Tomatoes of 46 to 80 mm are to be held by three fingers without a mark, and you have the finger. We need thirty a year, plus spares.

It sits on a metal bar 8 mm wide and 6 thick, which ends 26 mm from its pivot and has M3 threads across it at 15 and 22 mm. The pivot is 31 mm from the hand's axis. The bar leans 26° outward when open and 11° inward when shut. Around the pivot stands a post whose top is 5 mm above it and 10 mm deep, and the finger must clear that.

The fruit's widest place lies about 58 mm from the pivot. Aim for 7.5 N on the smallest fruit, pressed some 6 mm into the finger. It has to slip between fruits in a truss, and wipe clean of juice.

A soft finger that wraps round the fruit spreads its 7.5 N, so I use a fin-ray shape: two flanks joined by five ribs, 2 and 1.5 mm thick at the middle plane. When the face is pressed, the tip bends toward the fruit. The face is hollow, deepest at about 65 mm and only 0.2 mm less at 58, so it closes over the widest place.

The material is soft TPU, moulded. That gives a smooth skin that wipes clean, and ribs without layers to part. The mould opens on the middle plane, with 1° of draft on flanks and cells, so a simple tool will do. One slide forms the pocket for the bar, 8.4 x 6.3 mm and widening toward the root.

The root starts 11 mm from the pivot, clear of the post, and is solid round two 3.4 mm screw holes. From 38 mm on, the width falls from 18 mm to about 8 at the tip, 100 mm out, to get between fruits.

The part in CadQuery (millimetres):

```python
"""Finger."""

import math
import cadquery as cq

HOLDER_T = 6
FINGER_L = 100
FINGER_W = 18
FINGER_ROOT = 11
FINGER_SCREWS = (15, 22)
FINGER_BASE, FINGER_FLANK, FINGER_RIB, FINGER_RIBS, FINGER_DRAFT = 28, 2, 1.5, range(38, 80, 10), 1
FINGER_FACE, FINGER_BACK = [(-9, FINGER_BASE), (-4.5, 58), (-8.5, FINGER_L)], [(11, FINGER_BASE), (7.5, 60), (-5.5, FINGER_L)]  # three points of each arc
FINGER_SLOT = (8.4, HOLDER_T + 0.3, 26.4)
CLEAR = {2.5: 2.9, 3: 3.4, 4: 4.5, 5: 5.5, 6: 6.6, 8: 9, 10: 11}


def make_finger():
    """A fin-ray finger: two thin flanks joined by ribs. Its hollow face closes over the fruit's widest place."""
    flank = (
        cq.Workplane("XY")
        .moveTo(*FINGER_FACE[0])
        .lineTo(FINGER_FACE[0][0], FINGER_ROOT)
        .lineTo(FINGER_BACK[0][0], FINGER_ROOT)
        .lineTo(*FINGER_BACK[0])
        .threePointArc(*FINGER_BACK[1:])
        .lineTo(*FINGER_FACE[-1])
        .threePointArc(FINGER_FACE[1], FINGER_FACE[0])
        .close()
    )
    cells_l = FINGER_RIBS[-1] - FINGER_BASE + 4
    cells = (
        cq.Sketch()
        .face(flank.val().offset2D(-FINGER_FLANK, "intersection")[0])
        .push([(0, FINGER_BASE + 2 + cells_l / 2)])
        .rect(60, cells_l, mode="i")
        .reset()
        .push([(0, y) for y in FINGER_RIBS])
        .rect(60, FINGER_RIB, mode="s")
        .reset()
    )

    finger = flank.extrude(FINGER_W / 2, taper=FINGER_DRAFT)
    depth = FINGER_W / 2 + 1
    for cell in cells.faces().vals():
        bottom = cell.outerWire()
        top = bottom.offset2D(depth * math.tan(math.radians(FINGER_DRAFT)), "intersection")[0]
        finger = finger.cut(cq.Workplane(obj=cq.Solid.makeLoft([bottom, top.moved(cq.Location((0, 0, depth)))])))

    # it narrows toward the tip
    wedge = (
        cq.Workplane("YZ")
        .polyline([(FINGER_RIBS[0], FINGER_W / 2), (FINGER_L + 1, 4), (FINGER_L + 1, FINGER_W)])
        .close()
        .extrude(20, both=True)
    )
    screws = (
        cq.Workplane("XY", origin=(0, 0, -FINGER_W / 2 - 1))
        .pushPoints([(0, y) for y in FINGER_SCREWS])
        .circle(CLEAR[3] / 2)
        .extrude(FINGER_W + 2)
    )
    return finger.cut(wedge).mirror("XY", union=True).cut(finger_slot()).cut(screws)


def finger_slot():
    """The room for the holder, which widens toward the root."""
    w, h, end = FINGER_SLOT
    growth = 2 * end * math.tan(math.radians(FINGER_DRAFT / 2))
    return (
        cq.Workplane("XZ", origin=(0, end, 0))
        .rect(w, h)
        .workplane(offset=end)
        .rect(w + growth, h + growth)
        .loft()
    )


result = make_finger()
```
